After a reducer's first fill, its grease holes are closed for good, because later grease goes in elsewhere.

- Each hole is 14 mm in diameter and 8 mm deep from the output face, in a steel flange. Below that step it goes on at 8 mm.
- The plug ends flush, since a flat robot link bolts over it.
- It must hold grease in and coolant mist out with no thread or adhesive.
- It is pushed in by a hand press.
- 4,000 are needed a year.

A plain press-fit cylinder does all of this. Aluminium 6061-T6 is softer than the steel hole, so the plug gives way and seals without marking the flange.

It is turned from bar to 14.04 mm, a nominal 0.04 mm tight in its hole. At 8 mm long it stops on the step, whose ledge is 3 mm wide, and so ends flush without a gauge. A 0.5 mm chamfer on the inner end leads it in. The outer end has no chamfer, only a faced surface, because it stays in view until the link is fitted.

CAD program (CadQuery, mm):

```python
"""Grease plug."""

import cadquery as cq

LEAD_IN = 0.5
PLUG_D = 14
PLUG_H = 8
PLUG_PRESS = 0.04  # pressed for good after the first fill; later grease goes in at the open centre

plug = (
    cq.Workplane("XY")
    .circle((PLUG_D + PLUG_PRESS) / 2)
    .extrude(PLUG_H)
    .faces("<Z")
    .edges()
    .chamfer(LEAD_IN)
)

result = plug
```
